Design the turning tube of a robot's forearm. Positions are along its axis, from the point above the elbow.

- Rear bearing: taper roller, 140 bore, from -135 to -103. Front bearing: taper roller, 160 bore, from 222 to 260. They are preloaded against each other.
- A 190 mm lip seal runs from 263 to 278; the fixed housing ends at 280.
- The housing's front face has a 6 mm hole for a zero gauge, at radius 127 and 34° from the top, to the right as one looks forward. The tube needs the gauge's other hole: radial, at 289, and at the same angle when the axis is at zero.
- The drive wheel is clamped on the rear end at -178, with twelve M12 screws at radius 56.5, and is centred on a 140 mm diameter.
- At 667.5 the next link begins: a 170 mm recess, 7 deep, and ten M12 threads at radius 103, five above and five below, 22° apart. Its screws come from the tube's side.
- Cables and an air hose pass through the middle.
- 150 kg acts at 1,792 mm. The links ahead of the tube weigh about 150 kg more, centred near 1,380 mm. The drive twists with 2.9 kNm at peak.
- 1,000 are needed each year.

At the front bearing the payload bends the tube with 150 × 9.81 × 1.55 = 2.3 kNm, and the links ahead with about 150 × 9.81 × 1.14 = 1.7 kNm. Together that is about 17 MPa in a ring of 160 over 130 mm, so stiffness and what can be cast decide the walls.

Ductile iron, sand-cast round a core, gives a bore that changes along the way. It is 84 mm at the rear, where the wall must hold the wheel's M12 threads. It opens to 130 under the front bearing and to 172 ahead of it, where the outside is 194 and the wall 11.

Before the front flange the tube narrows to 172 outside. The M12 heads on radius 103 need that room, as they reach inwards to radius 94. The flange is 20 thick and 230 across, with a 5 mm spigot for the next link.

Journals, seal land and flange are turned. The diameters grow from the rear to the front, so the tube enters its housing from ahead. A collar just beyond the housing covers the seal. Flat pads stand on both sides and on the neck.

The part in CadQuery (millimetres):

```python
"""Forearm tube. It stands on its axis, z, with the brief's positions as heights; in the robot, y is up and x points to the left."""

import math
import cadquery as cq

GAUGE_4_ANGLE = 124
SLIP = 0.06
EDGE_BREAK = 0.5  # on cut edges that a hand meets
PITCH = {3: 0.5, 4: 0.7, 5: 0.8, 6: 1, 8: 1.25, 10: 1.5, 12: 1.75, 14: 2, 16: 2, 24: 3}
CLEARANCE = {3: 3.4, 4: 4.5, 5: 5.5, 6: 6.6, 8: 9, 10: 11, 12: 13.5, 16: 17.5, 24: 26}  # ISO 273
GAUGE_HOLE = (6, 8)  # H7, for the zero gauge: diameter, depth
BEARING_32932, BEARING_32928 = (160, 220, 38), (140, 190, 32)  # bore, outside, width
SEAL_190 = (190, 225, 15)  # bore, outside, width
HOUSING_FRONT = 280
FRONT_BEARING_X = 222
TUBE_REAR = -178
TUBE_FRONT = 667.5
COUPLING_R = 115
COUPLING_T = 20
COUPLING_SCREW_R = 103
SPIGOT_D = 170
COUPLING_ANGLES = [side + step for side in (90, 270) for step in (-44, -22, 0, 22, 44)]
NECK_PAD, NECK_PAD_X, NECK_PAD_Y = (40, 26, 12), 588, 93
TUBE_PAD, TUBE_PAD_Y = [(352, 0, 15), (392, -54, 15), (492, -54, 15), (530, 0, 15), (492, 54, 15), (392, 54, 15)], 110


def polar(r, angle):
    return r * math.cos(math.radians(angle)), r * math.sin(math.radians(angle))


def rounded(path, corners):
    """Draws a closed outline on a workplane, with its corners rounded (r > 0) or chamfered (r < 0)."""
    for i, corner in enumerate(corners):
        before, after = corners[i - 1], corners[(i + 1) % len(corners)]
        p, edge = cq.Vector(*corner[:2]), corner[2] if len(corner) > 2 else 0
        a = (cq.Vector(*before[:2]) - p).normalized()
        b = (cq.Vector(*after[:2]) - p).normalized()
        half = a.getAngle(b) / 2
        back = edge / math.tan(half) if edge > 0 else -edge
        start, end = p + a * back, p + b * back
        path = path.lineTo(start.x, start.y) if i else path.moveTo(start.x, start.y)
        if edge > 0:
            middle = p + (a + b).normalized() * (edge / math.sin(half) - edge)
            path = path.threePointArc((middle.x, middle.y), (end.x, end.y))
        elif edge < 0:
            path = path.lineTo(end.x, end.y)
    return path.close()


def drill(d, depth, tap=0, tap_depth=0):
    """The room of a drilled hole that runs up from the origin."""
    r = d / 2
    thread = [(tap / 2, tap_depth), (r, tap_depth)] if tap else []
    profile = [(0, -1), (max(d, tap) / 2, -1), *thread, (r, depth), (0, depth + r / math.tan(math.radians(59)))]
    return cq.Workplane("XZ").polyline(profile).close().revolve(360, (0, 0, 0), (0, 1, 0)).val()


def interference(d):
    """Taper roller bearings are set after fitting."""
    return 0.03 if d < 70 else 0.04 if d < 200 else 0.05


def journal_r(bearing):
    bore = bearing[0]
    return (bore + interference(bore)) / 2


WHEEL_4_BOLTS = (12, 45, 24)  # size, length, grip
COUPLING_BOLTS = (12, 40, COUPLING_T)
TUBE_COLLAR, TUBE_NECK = HOUSING_FRONT + 3, TUBE_FRONT - COUPLING_T
FRONT_BEARING_END = FRONT_BEARING_X + BEARING_32932[2]
SEAL_R = SEAL_190[0] / 2
TUBE_JOURNALS = [(journal_r(BEARING_32928), TUBE_REAR, -1), (journal_r(BEARING_32928), -95), (76, -60), (76, 205), (journal_r(BEARING_32932), 218),
                 (journal_r(BEARING_32932), FRONT_BEARING_END), (SEAL_R, FRONT_BEARING_END, -1.5),
                 (SEAL_R, TUBE_COLLAR), (116, TUBE_COLLAR, -1), (116, TUBE_COLLAR + 12, -EDGE_BREAK)]
TUBE_SKIN = [(97, TUBE_COLLAR + 14, 6), (97, 538, 20), (86, 560, 20)]
TUBE_COUPLING = [(86, TUBE_NECK - 3), (90, TUBE_NECK - 3, -EDGE_BREAK), (90, TUBE_NECK), (COUPLING_R, TUBE_NECK, -EDGE_BREAK), (COUPLING_R, TUBE_FRONT, -1),
                 ((SPIGOT_D - SLIP) / 2, TUBE_FRONT), ((SPIGOT_D - SLIP) / 2, TUBE_FRONT + 5, -1)]
TUBE_CORE = [(75, TUBE_FRONT + 5), (75, 556, 20), (86, 534, 20), (86, 320, 20), (65, 265, 20), (65, -50, 20), (42, -125, 20), (42, TUBE_REAR)]


def tube_pad():
    room = cq.Workplane("XY", origin=(0, 0, TUBE_COLLAR)).circle(90).extrude(TUBE_FRONT - TUBE_COLLAR)
    return (
        rounded(cq.Workplane("YZ", origin=(60, 0, 0)), [(v, u, r) for u, v, r in TUBE_PAD])
        .extrude(TUBE_PAD_Y - 60)
        .faces(">X").edges().fillet(4)
        .cut(room)
    )


def neck_pad():
    length, width, r = NECK_PAD
    start = TUBE_CORE[0][0] + 5
    return (
        cq.Workplane("YZ", origin=(start, 0, NECK_PAD_X))
        .rect(width, length)
        .extrude(NECK_PAD_Y - start)
        .edges("|X").fillet(r)
    )


def wheel_holes():
    size, length, grip = WHEEL_4_BOLTS
    depth = length - grip + 2 * PITCH[size]
    hole = drill(round(size - PITCH[size], 1), depth + 3 * PITCH[size], size, depth)
    return (
        cq.Workplane("XY", origin=(0, 0, TUBE_REAR))
        .polarArray(56.5, 0, 360, 12)
        .eachpoint(lambda place: hole.moved(place), True)
    )


def gauge_hole():
    """The two links of each axis have one each. At the axis' zero both lie in one plane with it, and the gauge's two pins enter"""
    x, y = polar(TUBE_JOURNALS[-1][0], GAUGE_4_ANGLE)
    inward = cq.Plane(origin=(x, y, TUBE_COLLAR + 6), xDir=(0, 0, 1), normal=(-x, -y, 0))
    return drill(*GAUGE_HOLE).moved(cq.Location(inward))


def coupling_holes():
    size, _, grip = COUPLING_BOLTS
    return (
        cq.Workplane("XY", origin=(0, 0, TUBE_NECK - 1))
        .pushPoints([polar(COUPLING_SCREW_R, angle) for angle in COUPLING_ANGLES])
        .circle(CLEARANCE[size] / 2)
        .extrude(grip + 2)
    )


tube = rounded(cq.Workplane("YZ"), [*TUBE_JOURNALS, *TUBE_SKIN, *TUBE_COUPLING, *TUBE_CORE]).revolve(360, (0, 0, 0), (0, 1, 0))
pad = tube_pad()
tube = tube.union(pad).union(pad.mirror("YZ")).union(neck_pad())
tube = tube.cut(wheel_holes()).cut(gauge_hole()).cut(coupling_holes())

result = tube
```
